A display gun on a robot's flange has a wide tube behind and a cast head in front. This part joins them in line. Distances run forward from the tube's front end.

- Tube: 74 mm outside, 68 mm bore, open for more than 20 mm behind its end.
- Head: its flat rear face stands at 73 mm, with a 50 mm bore, 14 mm long, that opens into the hollow head.
- The head and all it carries weigh about 1.6 kg, centred 124 mm ahead of the tube's end.
- The joint must stay tight while the robot swings the gun about, and no fastening should show.
- Keep it light: it hangs at the end of the arm.
- 1,500 a year, indoors.

Both neighbours offer round bores, so the stem is a turned part that presses into each, with no screws to see. Aluminium 6061-T6, turned from tube, keeps the weight and the chips down.

The rear 20 mm are 68 mm across and the front 14 mm are 50 mm, each with 0.09 mm of interference. The head's bore has no floor, and the front end comes flush with its inner end. The 54 mm shoulder behind it seats on the head's face and sets the length.

Between them the stem shows 63 mm at 58 mm diameter and 10 mm at 54. The bore is 52 mm for most of the length, which leaves a 3 mm wall. The head's weight bends that section with 1.6 × 9.81 × 124 = 1,950 N·mm, only 0.3 MPa, so handling and turning set the wall, not load. Towards the head the bore narrows to 42 mm, to keep 4 mm of wall inside the press fit.

CAD program (FreeCAD, mm):

```python
"""Tool stem. Z runs forward from its rear end, which lies 20 mm inside the tube.

STEM_X (this rear end) and HEAD_X (the head's rear face) are measured from the robot's wrist.
"""

import FreeCAD as App
import Part
from FreeCAD import Vector

LEAD_IN = 0.5
TUBE_PRESS = 0.09
STEM_X = 250
HEAD_X = 343
# steps (diameter, length) from z = 0
STEM_OUTER = [(68 + TUBE_PRESS, 20), (58, HEAD_X - STEM_X - 30), (54, 10), (50 + TUBE_PRESS, 14)]
STEM_INNER = [(52, HEAD_X - STEM_X - 15), (42, 29)]


def stepped(steps, way):
    """The line (r, z) of steps (diameter, length), with a lead-in on each free edge; way is 1 outside, -1 in a bore."""
    line, z = [], 0
    for k, (d, length) in enumerate(steps):
        first, last = (min(LEAD_IN, way * (d - steps[n][0]) / 4) if 0 <= n < len(steps) else LEAD_IN for n in (k - 1, k + 1))
        line += [(d / 2 - way * first, z), (d / 2, z + first)] if first > 0 else [(d / 2, z)]
        z += length
        line += [(d / 2, z - last), (d / 2 - way * last, z)] if last > 0 else [(d / 2, z)]
    return line


def section(outer, inner):
    """The half section of a turned piece."""
    line = stepped(outer, 1) + stepped(inner, -1)[::-1]
    points = [Vector(r, 0, z) for r, z in line]
    return Part.Face(Part.makePolygon(points + points[:1]))


result = section(STEM_OUTER, STEM_INNER).revolve(Vector(0, 0, 0), Vector(0, 0, 1), 360)
Part.show(result)
```
